Design the housing that covers the resolver and leads behind a servo motor's rear shield and carries both cable sockets. Datum: motor axis and the shield's joint face, rearward positive, sockets at +x.

- Shield: collar 103.9 mm outside and 99 inside, ending at 4; M4 threads at (±31, ±48.5); two notches 4.45 deep, beyond x = -57.9 and |y| = 28.9, to set the angle. Its outline has flats 75 wide at x = ±61 and 9 mm lobes round the M4 threads.
- A gasket between the faces must end up 0.75 thick, with bare metal touching for earth.
- Sockets: two, 38 apart; flange 35 square and 3.5 thick, M3 x 8 screws on a 28.3 square, leads through an 18 hole. A bush lines each hole; its flange, 20 across and 1 thick, lies sunk under the socket.
- Inside, parts reach 56.2 rearward, and the leads 58.9.
- The end cover's M3 screws sit at (±56.8, ±33.3).

Keep the sides within 68 mm of the axis. IP65, coolant splash. 6,000 a year.

At 6,000 a year, a shell with this outline is die-cast in A380. One long core forms the inside from the rear, and only the two ends, the socket seat and the holes are machined.

A ledge 3.25 mm inside the front face lands on the collar's end. It stops the gasket at 0.75 mm and makes the earth contact. The 104 mm bore centres on the collar, and two prongs 5 mm long enter the notches with 0.1 mm play.

The front floor is 6 mm thick and takes the M4 heads inside the sealed room. The length of 60 mm clears the parts within.

Walls are about 2.3 to 3.8 mm, too thin for the sockets' screws, whose drillings go 6.1 mm deep. Two inner ribs and the columns for the cover's screws thicken the wall there. At least about 1.3 mm of metal stays behind each hole, so no screw opens a way for water.

The part in build123d (millimetres):

```python
"""Rear housing. z = 0 is the face that lies on its gasket, 0.75 behind the shield's joint face; rearward is -z."""

import functools
import math
from build123d import *

HOUSING_L = 60
GASKET_GAP = 0.75  # the housing's gasket, squeezed by a quarter
STOCK = 0.5  # left on faces that are machined
LEAD_IN = 0.5
CLEAR = {3: 3.4, 4: 4.5, 5: 5.5}
PITCH = {3: 0.5, 4: 0.7, 5: 0.8, 10: 1.5, 16: 1.5}  # coarse, but for the M16
FLANGE = 116
LOBE_X = 31
LOBE_Y = 48.5
LOBE_R = 9
HOLLOW_R = 9
VALLEY_R = 10
VALLEY_TURN = 25
BOX_TOP = 61  # the socket platform opposite is its mirror image
BOX_W = 75
BOX_R = 2
HOUSING_GROW = (-0.15, 0.5, 0.1)  # draft of the housing: front, parting line, rear
HOUSING_PARTING = 40
PRONG_L = 5  # two prongs of the housing flank the rear shield's tongue and clock it
TONGUE_W = 58
PRONG_X = 58
PRONG_R = 2.5
HOUSING_BORE = 104
COLLAR_H = 4  # the rear shield's pilot for the housing
LEDGE_DEPTH = COLLAR_H - GASKET_GAP  # the housing is screwed down on the collar's end, bare metal on bare metal
LEDGE_D = 99.5
COVER_SCREW_X = 56.8
COVER_SCREW_Y = 33.3
COVER_THREAD = 9
FLOOR_T = 6
ROOM_GROW = (-3.9, -2.6)  # the housing's inside: at its floor, at its rim
SOCKET_RIB = (52.4, 7.4, 49)  # two of them and two columns take the sockets' screws blind: crest from the axis, width, end
COLUMN = 4  # metal inside of each cover screw
SOCKET_SEAT = 60.5
SOCKET_AT = 31  # behind the housing's front face
SOCKET_PITCH = 38  # finger room between the plugs' coupling nuts
SOCKET_SEAT_L = 39
SOCKET_HOLES = 28.3  # the screws stand clear of the body and of the nose
SOCKET_BORE = 18
SOCKET_TAPPED = (5.3, 6.1)  # blind: thread, flat-bottomed drill
BUSH = (15, 8, 20, 1)  # lines the leads' way through the wall: bore, length, flange, its thickness
BUSH_PLAY = 0.1


def polar(radius, angle):
    return radius * math.cos(math.radians(angle)), radius * math.sin(math.radians(angle))


def lean(depth, angle):
    return depth * math.tan(math.radians(angle))


def four(x, y):
    return [(x, y), (-x, y), (-x, -y), (x, -y)]


def level(z):
    return Plane.XY.offset(z)


def rounded_outline(plane, points):
    """A closed outline of (x, y) or (x, y, corner radius)."""
    with BuildSketch(plane) as outline:
        with BuildLine():
            Polyline(*[p[:2] for p in points], close=True)
        make_face()
        for x, y, radius in (p for p in points if len(p) > 2):
            fillet(outline.vertices().sort_by_distance((x, y, 0))[0], radius)
    return outline.sketch


def half_section(points):
    """(radius, z), to be revolved."""
    return rounded_outline(Plane.XZ, points)


def discs(spots, d, z):
    with BuildSketch(level(z)) as sketch:
        with Locations(*spots):
            Circle(d / 2)
    return sketch.sketch


def drill_depth(size, thread):
    """Full diameter of a blind tap drill: 2.5 pitches beyond the thread."""
    return thread + 2.5 * PITCH[size]


def blind_hole(d, depth, drill=None, drill_to=None, mouth=0.3):
    """A hole from z = 0 down with a chamfered mouth, and the drill's further way and 140 degree point."""
    drill, drill_to = drill or d, drill_to or depth
    steps = [(d / 2, -depth), (drill / 2, -depth)] if drill != d else []
    with BuildPart() as hole:
        revolve(half_section([(0, 1), (d / 2 + mouth, 1), (d / 2 + mouth, 0), (d / 2, -mouth), *steps, (drill / 2, -drill_to), (0, -drill_to - lean(drill / 2, 20))]), Axis.Z)
    return hole.part


def tapped_hole(size, thread):
    return blind_hole(size, thread, size - PITCH[size], drill_depth(size, thread))


def facing(spots, z, way):
    """Places on the face at z, whose outside is toward +z (1) or -z (-1)."""
    return [Location((x, y, z), (0 if way > 0 else 180, 0, 0)) for x, y in spots]


HOUSING_SPOTS = four(LOBE_X, LOBE_Y)
COVER_SPOTS = four(COVER_SCREW_X, COVER_SCREW_Y)
SOCKET_YS = (-SOCKET_PITCH / 2, SOCKET_PITCH / 2)  # power, feedback
SOCKET_SPOTS = four(SOCKET_HOLES / 2, SOCKET_HOLES / 2)


def rear_outline(grow=0, z=0):
    """A low crown between two lobes above and below; the connection box at -x and the socket platform at +x."""
    lobe, lobe_r, top = Vector(LOBE_X, LOBE_Y), LOBE_R + grow, LOBE_Y + LOBE_R
    inward = Vector(*polar(1, 90 + VALLEY_TURN))
    valley = lobe + inward * (LOBE_R + VALLEY_R)
    crown = Vector(0, ((top + VALLEY_R) ** 2 - valley.length**2) / (2 * (top + VALLEY_R - valley.Y)))
    crown_end = valley + (crown - valley).normalized() * (VALLEY_R - grow)
    reach = (LOBE_X + LOBE_Y) / 2 + math.sqrt(((LOBE_R + HOLLOW_R) ** 2 - (LOBE_Y - LOBE_X) ** 2 / 2) / 2)
    turn = lobe + (Vector(reach, reach) - lobe).normalized() * lobe_r
    side, height, corner = BOX_W / 2 + grow, BOX_TOP + grow, max(BOX_R + grow, 1)
    foot = (LOBE_Y + math.sqrt(lobe_r**2 - (side - LOBE_X) ** 2), side)
    with BuildLine() as half:
        RadiusArc((height, side - corner), (height - corner, side), -corner)
        Line((height - corner, side), foot)
        RadiusArc(foot, (turn.Y, turn.X), -lobe_r)
        RadiusArc((turn.Y, turn.X), turn, HOLLOW_R - grow)
        RadiusArc(turn, lobe + inward * lobe_r, -lobe_r)
        RadiusArc(lobe + inward * lobe_r, crown_end, VALLEY_R - grow)
        mirror(about=Plane.XZ)
        Line((height, corner - side), (height, side - corner))
        ThreePointArc(crown_end, (0, top + grow), (-crown_end.X, crown_end.Y))
    with BuildSketch(level(z)) as outline:
        make_face([edge.rotate(Axis.Z, angle) for angle in (0, 180) for edge in half.edges()])
    return outline.sketch


def housing_room(grow, z):
    """The housing's inside, with a column for a cover screw in each corner."""
    spread = ROOM_GROW[1] - grow
    with BuildSketch(level(z)) as room:
        add(rear_outline(grow))
        with Locations(*four(COVER_SCREW_X + 3 * COLUMN, COVER_SCREW_Y + 3 * COLUMN)):
            RectangleRounded(8 * COLUMN + 2 * spread, 8 * COLUMN + 2 * spread, COLUMN + spread, mode=Mode.SUBTRACT)
    return room.sketch


def prong_corners(play, z):
    """The two corners of the box in which the housing's prongs lie."""
    size = 2 * (BOX_W - TONGUE_W)
    with BuildSketch(level(z)) as corners:
        with Locations(*[(-PRONG_X - size / 2, way * (TONGUE_W + size) / 2) for way in (1, -1)]):
            RectangleRounded(size + 2 * play, size + 2 * play, PRONG_R + play)
    return corners.sketch


OVER = FLANGE  # beyond every outline


def socket_plane(y, height=0):
    """A socket's seat on the housing; its x points to the rear."""
    return Plane((SOCKET_SEAT + height, y, -SOCKET_AT), x_dir=(0, 0, -1), z_dir=(1, 0, 0))


@functools.cache
def rear_housing_casting():
    """Parted across the socket seat; one long core forms the inside from the rear."""
    rim, bore = -HOUSING_L - STOCK, HOUSING_BORE / 2 - STOCK
    front, widest, rear = HOUSING_GROW
    with BuildPart() as housing:
        loft([rear_outline(front - 0.1, PRONG_L + STOCK), rear_outline(widest, -HOUSING_PARTING), rear_outline(rear, rim)], ruled=True)
        with BuildPart(mode=Mode.SUBTRACT):
            extrude(discs([(0, 0)], 2 * OVER, STOCK), amount=PRONG_L + 1)
            extrude(prong_corners(STOCK + 0.2, STOCK), amount=PRONG_L + 1, taper=3, mode=Mode.SUBTRACT)
        with BuildPart(mode=Mode.SUBTRACT) as core:
            loft([housing_room(ROOM_GROW[0], -FLOOR_T), housing_room(ROOM_GROW[1], rim)], ruled=True)
            fillet(core.edges().group_by(Axis.Z)[-1], 0.8)
        crest, width, end = SOCKET_RIB
        with BuildSketch(level(1 - FLOOR_T)):
            with Locations(*[(crest, way * (SOCKET_PITCH - SOCKET_HOLES) / 2) for way in (1, -1)]):
                RectangleRounded(SOCKET_SEAT - crest, width, width / 3, align=(Align.MIN, Align.CENTER))
        extrude(amount=FLOOR_T - 1 - end, taper=1)
        revolve(half_section([(0, STOCK), (bore + 0.15, STOCK), (bore - 0.15, STOCK - LEDGE_DEPTH, 0.5), (LEDGE_D / 2 + 0.15, STOCK - LEDGE_DEPTH),
                              (LEDGE_D / 2, -FLOOR_T), (0, -FLOOR_T)]), Axis.Z, mode=Mode.SUBTRACT)
        extrude(discs(HOUSING_SPOTS, CLEAR[4] - STOCK, STOCK), amount=-FLOOR_T - STOCK, taper=4, mode=Mode.SUBTRACT)
    return housing.part


bore = HOUSING_BORE / 2
with BuildPart() as housing:
    add(rear_housing_casting())
    with BuildPart(mode=Mode.SUBTRACT):
        extrude(discs([(0, 0)], 2 * OVER, 0), amount=PRONG_L + 2)
        extrude(prong_corners(0, 0), amount=PRONG_L, mode=Mode.SUBTRACT)
    split(bisect_by=level(-HOUSING_L))
    revolve(half_section([(0, 0), (bore + LEAD_IN, 0), (bore, -LEAD_IN), (bore, -LEDGE_DEPTH), (0, -LEDGE_DEPTH)]), Axis.Z, mode=Mode.SUBTRACT)
    extrude(discs(HOUSING_SPOTS, CLEAR[4], 0), amount=-FLOOR_T, mode=Mode.SUBTRACT)
    with Locations(*facing(COVER_SPOTS, -HOUSING_L, -1)):
        add(tapped_hole(3, COVER_THREAD), mode=Mode.SUBTRACT)
    with BuildSketch(socket_plane(0)):
        Rectangle(SOCKET_SEAT_L, BOX_W + 4)
    extrude(amount=2, mode=Mode.SUBTRACT)
    for y in SOCKET_YS:
        for spots, d, depth in (([(0, 0)], SOCKET_BORE, BUSH[1] + 1), ([(0, 0)], BUSH[2] + 2 * BUSH_PLAY, BUSH[3]),
                                (SOCKET_SPOTS, 3, SOCKET_TAPPED[0]), (SOCKET_SPOTS, 3 - PITCH[3], SOCKET_TAPPED[1])):
            with BuildSketch(socket_plane(y)):
                with Locations(*spots):
                    Circle(d / 2)
            extrude(amount=-depth, mode=Mode.SUBTRACT)

result = housing.part
```
